- Inside a channel-shaped spine, this part takes the two screws that clamp a sliding crossbar to the spine's front.
- Datum: the rear face of the spine's web, on its centreline.
- Screws: M5, 14 mm apart along the spine, tightened to 8 N m. They come through a 5.1 mm slot and reach 7 mm behind the datum.
- The spine is 34 mm wide inside and open at the back, where a hand holds the part during assembly.
- It must slide past four fixed screw heads, 8.5 mm across. Their centres lie 11.1 mm to either side of the centreline and their tops 5 mm behind the datum.
- Indoors, with some oil mist. 2,000 a year.

At 8 N m each screw pulls about 8 / (0.2 x 0.005) = 8 kN, so the thread needs a full diameter of steel: 5 mm. A flat plate of that thickness would rub on the fixed screw heads. One thin enough to pass over them with room to spare, say 2.2 mm, would hold fewer than three turns.

The section is therefore stepped. A rib 10 mm wide and 5 mm thick holds both threads and passes between the heads with 1.9 mm on each side. Wings 2.2 mm thick spread the clamp force over a width of 30 mm and clear the heads by 2.8 mm.

A length of 26 mm leaves 3.5 mm of steel beyond each thread. C45 flat bar is sawn, then rebated, drilled and tapped in one set-up, and zinc plated against rust.

CAD program (build123d, mm):

```python
"""Clamp plate. Its rib holds a full diameter of thread and passes between the heads of the spine screws; its wings pass over them."""

from build123d import *

M5 = 5
EDGE = 0.3  # broken edges and lead-ins
CLAMP_PITCH = 14
PLATE_ACROSS, PLATE_ALONG, PLATE_THICK = 30, 26, 5
PLATE_RIB, PLATE_WING = 10, 2.2
ON_BASE = (Align.CENTER, Align.CENTER, Align.MIN)

with BuildPart() as plate:
    Box(PLATE_ALONG, PLATE_ACROSS, PLATE_WING, align=ON_BASE)
    Box(PLATE_ALONG, PLATE_RIB, PLATE_THICK, align=ON_BASE)
    with Locations((0, 0, PLATE_THICK)):
        with GridLocations(CLAMP_PITCH, 0, 2, 1):
            CounterSinkHole(M5 / 2, M5 / 2 + EDGE / 2, counter_sink_angle=90)

result = plate.part
```
